A drum motor hangs between two of these on a conveyor frame; each holds one end of the fixed shaft and keeps it from turning. The shaft is 60 mm in diameter, with upright flats 45 mm apart and 50 mm long, and is lowered in from above. A keeper plate closes the top with two M6 bolts 68 mm apart, and can tie both sides together through a recess 58 mm wide and 3 mm deep. The frame's face lies 54 mm below the shaft's axis and sends up two M16 screws, 80 mm apart along the belt. From the middle of the flats, the drum's hub turns 34 mm inboard and a terminal box begins 28 mm outboard. The belt puts 25 kN on each shaft end. One bracket may have to take the whole reaction torque, 1,420 N m, or 2,840 at breakdown. It works outdoors; 1,200 are needed yearly.

Torque is the hard case: the flats try to lever the two prongs of the fork apart. By estimate this can reach 580 MPa at breakdown torque if one bracket takes it all, so I use 42CrMo4 at 30 HRC, which yields at 650. This is to be tested. At 1,200 a year a pattern pays, and the steel arrives cast and already tempered, so milling comes last and nothing distorts afterward.

The prongs are 21 mm thick below their ridges and flare to about 33 mm at their roots, where the bending is greatest. The fork's lower corners have 8.5 mm radii for the same reason. Its slot has 0.15 mm of play on the flats.

A ridge on each prong fits inside the keeper's recess, so the keeper ties the prongs and its bolts are spared the shear. The bracket is 48 mm thick, which fits the 50 mm flats and clears the terminal box by 4 mm. The sole is 116 mm long and holds M16 threads 20 mm deep.

The model, in build123d:

```python
"""Bracket."""

from math import sqrt
from build123d import *

CAST_STOCK = 3
PITCH = {5: 0.8, 6: 1, 8: 1.25, 10: 1.5, 12: 1.75, 16: 2}  # ISO 261 coarse
MAIN_BEARING = (60, 130, 31)  # 6312-2RS
SHAFT_D = MAIN_BEARING[0]
FLATS = 45
BRACKET_T = 48
BRACKET_W = 88
BRACKET_SOLE_W = 116
BRACKET_DROP = 54
BRACKET_FLARE = (20, -26)  # over the axis; between these heights the prongs thicken toward their roots
KEEPER_SPAN = 68
KEEPER_THREAD_L = 15
REGISTER_W, REGISTER_H = 58, 3  # the keeper steps down over a ridge on each prong, and ties the two against the shaft's torque
FORK_RELIEF, FORK_PLAY = 8.5, 0.15
FORK_LEAD, RIDGE_LEAD = 1.5, 0.6  # chamfers that lead shaft and keeper in
MOUNT_SPAN, MOUNT_DEPTH = 80, 20  # M16 from below
UP, DOWN = (Align.CENTER, Align.CENTER, Align.MIN), (Align.CENTER, Align.CENTER, Align.MAX)
CUT = Mode.SUBTRACT
OVER = Rot(180, 0, 0)  # turns a piece end for end


def around(r, angles, z=0, facing=Location()):
    """Places on a circle about z."""
    return [Rot(0, 0, angle) * Pos(r, 0, z) * facing for angle in angles]


def outline(*corners, plane=Plane.XZ, zero=0):
    """A closed outline through (r, z) corners, with z counted from zero. A third number rounds the corner, or chamfers it if negative."""
    with BuildSketch(plane) as sketch:
        with BuildLine():
            Polyline(*[(c[0], c[1] - zero) for c in corners], close=True)
        make_face()
        for r, z, size in (c for c in corners if len(c) == 3):
            corner = sketch.vertices().sort_by_distance((r, z - zero, 0))[0]
            fillet(corner, size) if size > 0 else chamfer(corner, -size)
    return sketch.sketch


def drilled(d, depth):
    """A blind hole from z = 0 downward, with the drill's point."""
    with BuildPart() as hole:
        revolve(outline((0, 0), (d / 2, 0), (d / 2, -depth), (0, -depth - 0.3 * d)), Axis.Z)
    return hole.part


def tapped(d, depth):
    """A blind thread from z = 0 downward, drilled three pitches deeper."""
    core = drilled(round(d - PITCH[d] + 0.01, 1), depth + 3 * PITCH[d])
    with BuildPart() as hole:
        add(core)
        Cylinder(d / 2, depth, align=DOWN)
    return hole.part


KEEPER_SEAT, RIDGE_TOP = SHAFT_D / 2 - REGISTER_H, SHAFT_D / 2 - 0.2  # the keeper bears under its bolts, not on the ridges
MOUNT_HOLES = around(MOUNT_SPAN / 2, (90, 270), -BRACKET_DROP, OVER)
KEEPER_THREADS = around(KEEPER_SPAN / 2, (90, 270), KEEPER_SEAT)


def bracket_casting(stock=0):
    """It stands on its sole, about the shaft's axis, x. The mould parts in its middle; stock is on top and sole."""
    side = [(BRACKET_W / 2, RIDGE_TOP + stock), (BRACKET_W / 2, BRACKET_FLARE[0], 30), (BRACKET_SOLE_W / 2, BRACKET_FLARE[1], 30), (BRACKET_SOLE_W / 2, -BRACKET_DROP - stock)]
    with BuildPart() as casting:
        extrude(outline(*side, *[(-c[0], *c[1:]) for c in side[::-1]], plane=Plane.YZ), BRACKET_T / 2, both=True, taper=1)
    return casting.part


def fork():
    """The shaft's flats and its round underside, with the cutter's reliefs between them."""
    half = (FLATS + FORK_PLAY) / 2
    corner = -sqrt(SHAFT_D**2 / 4 - half**2)
    with BuildSketch(Plane.YZ) as sketch:
        Circle(SHAFT_D / 2)
        Rectangle(2 * half - 2, SHAFT_D, mode=Mode.INTERSECT)
        with Locations((0, corner - FORK_RELIEF)):
            RectangleRounded(2 * half, 2 * SHAFT_D, FORK_RELIEF, align=(Align.CENTER, Align.MIN))
    return sketch.sketch


casting, keeper_thread, mount_thread = bracket_casting(CAST_STOCK), tapped(6, KEEPER_THREAD_L), tapped(16, MOUNT_DEPTH)
with BuildPart() as bracket:
    add(casting)
    with Locations((0, 0, -BRACKET_DROP)):
        Box(2 * BRACKET_T, 2 * BRACKET_SOLE_W, BRACKET_DROP + RIDGE_TOP, align=UP, mode=Mode.INTERSECT)
    with Locations(*around(REGISTER_W / 2, (90, 270), KEEPER_SEAT)):
        Box(BRACKET_W, 2 * BRACKET_T, REGISTER_H, align=(Align.MIN, Align.CENTER, Align.MIN), mode=CUT)
    extrude(fork(), BRACKET_T / 2, both=True, mode=CUT)
    with BuildSketch(Plane.YZ):
        for width, lead in ((FLATS + FORK_PLAY, FORK_LEAD), (REGISTER_W, RIDGE_LEAD)):
            with Locations((-width / 2, RIDGE_TOP), (width / 2, RIDGE_TOP)):
                RegularPolygon(lead, 4)
    extrude(amount=BRACKET_T / 2, both=True, mode=CUT)
    for hole, places in ((keeper_thread, KEEPER_THREADS), (mount_thread, MOUNT_HOLES)):
        with Locations(*places):
            add(hole, mode=CUT)

result = bracket.part
```
